Job: insulate the rear end of a 12-tooth stator from its coils, and carry the pins on which the winding machine ties off each wire. Heights are from the stack's end; angles start at one tooth's centre.

- Teeth 3 mm wide, their wider tips ending at radius 13.5, slot floors at 20.9, slot mouths 1.6, bore 25 mm. Liners stand 2.5 mm out of the slots.
- Coils: 0.46 mm wire, radius 14.2 to 20.
- 24 bronze pins, 0.7 x 5.7 mm, at radius 21.1, 7.5° each side of every tooth, tips at 9.3 mm. They must not pull out or turn when wrapped.
- Each wire takes two turns round its pin, under a circuit board.
- Board: underside at 7.2 mm, 1.6 thick, 44.8 mm outside, with edge notches 2.3 mm wide down to radius 21 at 0°, 210° and 270°.
- Room: 45.5 mm diameter, 9.5 mm high.
- 460 V, 140 °C. Annual quantity 6,000.
- The housing round this room is earthed aluminium, 46 mm across inside, with its end wall at 10.7 mm. Once wired, the coils, pins and board are potted in epoxy resin.

Pins that must hold against winding tension are best moulded in, so this is an injection moulding in PPS-GF40 with 24 inserts. The material keeps its grip at 140 °C. Each pin sits 2.5 mm deep, with a waist that the plastic locks into. The waist is round: it stops a pin pulling out, but alone it would leave only the plastic's grip to resist turning. So each pin also has two opposite flats, 0.12 mm deep, from its foot to 2 mm up, for the plastic to lock against. They are slightly deeper than the 0.1 mm waist, so each runs through it unbroken, and they end 0.5 mm below the top of the wall, where the round pin closes the mould.

A slotted ring 2.5 mm thick surrounds the liner ends. Each tooth has a crown with a 0.8 mm rounded back for the wire, and a guard that keeps end turns out of the bore.

Outside the coils a wall stands to 6.1 mm. Its inside is a twelve-sided polygon, 20.1 mm from the axis at each flat, so every coil has a flat face behind it and the pins have plastic all round. The wall bridges the slots 0.3 mm above the liners. The wire on the pins comes within about 1.1 mm of the earthed housing, so there the resin must insulate it; air would not be enough.

Four lugs lift the board 1.1 mm above the wall, room for two turns of 0.46 mm wire. Three of them have 2 mm wide upper ends that enter the board's notches. The uneven angles allow only one position. But these three stand within 150°: on them alone the board's centre would lie about 4 mm outside its supports, and it would tip onto the wire on the open side. The fourth lug, at 90°, carries that side. It ends under the board, so it needs no notch.

The part in CadQuery (millimetres):

```python
"""Terminal insulator."""

import cadquery as cq
from math import cos, radians, sin, tan

SLOTS = 12
STATOR_BORE = 25
SLOT_ANGLE = 360 / SLOTS
TOOTH_W, TOOTH_TIP_R, SLOT_FLOOR_R, SLOT_MOUTH, SLOT_FILLET = 3, 13.5, 20.9, 1.6, 0.5
LINER_CUFF = 2.5
CAP_OD = 44.8
CAP_ID = 25.1
CAP_WALL_T = 1.1
CAP_GUARD_W = 4.8
CAP_GUARD_H = 2.5
CROWN_R = 0.8  # the rounded back of each tooth, above the cuff, that the wire bends over
POST_R, POST_FROM, POST_TOP, BOARD_SEAT = 20.1, 2.8, 6.1, 7.2
TERMINAL_R, TERMINAL_ANGLE, TERMINAL_D, TERMINAL_L, TERMINAL_DEPTH = 21.1, SLOT_ANGLE / 4, 0.7, 5.7, 2.5
TERMINAL_FLAT_DEPTH, TERMINAL_FLAT_L = 0.12, 2  # deeper than the pin's waist, and ending inside the plastic
LUG_ANGLES, LUG_W, LUG_H, LUG_FROM_R = (0, 210, 270), 2, 2.1, 21.4
PLAIN_LUG_ANGLE = 90  # this lug ends under the board, which has no notch here
FIRST_COIL_ANGLE = 120


def polar(r, angle):
    return r * cos(radians(angle)), r * sin(radians(angle))


def slope(angle):
    return tan(radians(angle))


def around(body, start=0):
    """Copies of a body, one per slot, turned about the z axis."""
    shape = body.val()
    return cq.Workplane("XY").polarArray(0, start, 360, SLOTS).eachpoint(lambda loc: shape.moved(loc))


def slot_outline():
    """One slot, about the x axis: (x, y) from its mouth round by the floor and back."""
    half = SLOT_ANGLE / 2
    beside_tooth = lambda r, off: (r * cos(radians(half)) + off * sin(radians(half)), r * sin(radians(half)) - off * cos(radians(half)))
    tip = beside_tooth(TOOTH_TIP_R, TOOTH_W / 2)
    floor = (SLOT_FLOOR_R, tip[1] + (SLOT_FLOOR_R - tip[0]) * slope(half))
    mouth = (tip[0] + (tip[1] - SLOT_MOUTH / 2) * slope(half), SLOT_MOUTH / 2)
    side = [(STATOR_BORE / 2 - 1, SLOT_MOUTH / 2), mouth, tip, floor]
    return [(x, -y) for x, y in side] + side[::-1]


def slot_cores():
    """The slots of the terminal insulator, up to its wall, which stands out over the liners."""
    slot = (
        cq.Workplane("XY")
        .polyline(slot_outline())
        .close()
        .extrude(POST_FROM)
        .edges("|Z")
        .filter(lambda e: abs(e.Center().y) > SLOT_MOUTH)  # the corners at the tooth tips and the floor
        .fillet(SLOT_FILLET)
    )
    return around(slot, SLOT_ANGLE / 2)


def insulator_teeth():
    """A ring as high as the liners' cuffs, and on each tooth a crown and a guard."""
    crown = (
        cq.Workplane("XY", origin=(TOOTH_TIP_R, 0, 0))
        .box(CAP_OD / 2 - CAP_WALL_T / 2 - TOOTH_TIP_R, TOOTH_W, LINER_CUFF + CROWN_R, centered=(False, True, False))
        .edges("|X")
        .fillet(CROWN_R)
    )
    # the guards keep the end turns out of the bore
    guards = (
        cq.Workplane("XY")
        .workplane(offset=LINER_CUFF)
        .polarArray((CAP_ID / 2 + TOOTH_TIP_R) / 2, 0, 360, SLOTS)
        .rect(TOOTH_TIP_R - CAP_ID / 2, CAP_GUARD_W)
        .extrude(CAP_GUARD_H)
    )
    return (
        cq.Workplane("XY")
        .circle(CAP_OD / 2)
        .circle(CAP_ID / 2)
        .extrude(LINER_CUFF)
        .cut(slot_cores())
        .union(around(crown))
        .union(guards)
    )


def post_outline(flat_r):
    """The corners of the wall's inside, which has a flat behind each tooth."""
    half = SLOT_ANGLE / 2
    return [polar(flat_r / cos(radians(half)), half + k * SLOT_ANGLE) for k in range(SLOTS)]


def insulator_wall():
    """Round outside and twelve-sided inside, with draft on both."""
    height = POST_TOP - LINER_CUFF
    inside = (
        cq.Workplane("XY")
        .workplane(offset=LINER_CUFF)
        .polyline(post_outline(POST_R))
        .close()
        .workplane(offset=height)
        .polyline(post_outline(POST_R + height * slope(0.5)))
        .close()
        .loft(ruled=True)
    )
    return cq.Workplane("XY").workplane(offset=LINER_CUFF).circle(CAP_OD / 2).extrude(height, taper=0.5).cut(inside)


COIL_ANGLES = [FIRST_COIL_ANGLE + k * SLOT_ANGLE for k in range(SLOTS)]  # U, V, W, U, ...
TERMINALS = [polar(TERMINAL_R, a + side * TERMINAL_ANGLE) for a in COIL_ANGLES for side in (-1, 1)]  # start, finish, start, ...


def make_terminal_pin():
    """A round waist keeps it from pulling out of the plastic, and two flats from turning in it; its point finds the board's hole."""
    r = TERMINAL_D / 2
    flat_y = TERMINAL_D - TERMINAL_FLAT_DEPTH
    flats = (
        cq.Workplane("XY")
        .pushPoints([(0, -flat_y), (0, flat_y)])
        .box(TERMINAL_D, TERMINAL_D, TERMINAL_FLAT_L, centered=(True, True, False))
    )
    return (
        cq.Workplane("XZ")
        .polyline([(0, 0), (r, 0), (r, 0.6), (r - 0.1, 0.9), (r, 1.2), (r, TERMINAL_L - 0.4), (r - 0.2, TERMINAL_L), (0, TERMINAL_L)])
        .close()
        .revolve(360, (0, 0, 0), (0, 1, 0))
        .cut(flats)
    )


def terminal_pins():
    pin = make_terminal_pin().translate((0, 0, POST_TOP - TERMINAL_DEPTH)).val()
    return cq.Workplane("XY").pushPoints(TERMINALS).eachpoint(lambda loc: pin.moved(loc))


insulator = insulator_teeth().union(insulator_wall()).cut(slot_cores()).cut(terminal_pins())

# four lugs carry the connection board above the wire wraps; the upper ends of three, unevenly spaced, clock it
for angles, from_r, top in (((*LUG_ANGLES, PLAIN_LUG_ANGLE), POST_R + 0.1, BOARD_SEAT), (LUG_ANGLES, LUG_FROM_R, BOARD_SEAT + LUG_H)):
    lug = cq.Workplane("XY", origin=(from_r, 0, POST_TOP)).box(
        CAP_OD / 2 - 0.1 - from_r, LUG_W, top - POST_TOP, centered=(False, True, False)
    )
    for a in angles:
        insulator = insulator.union(lug.rotate((0, 0, 0), (0, 0, 1), a))

result = insulator
```
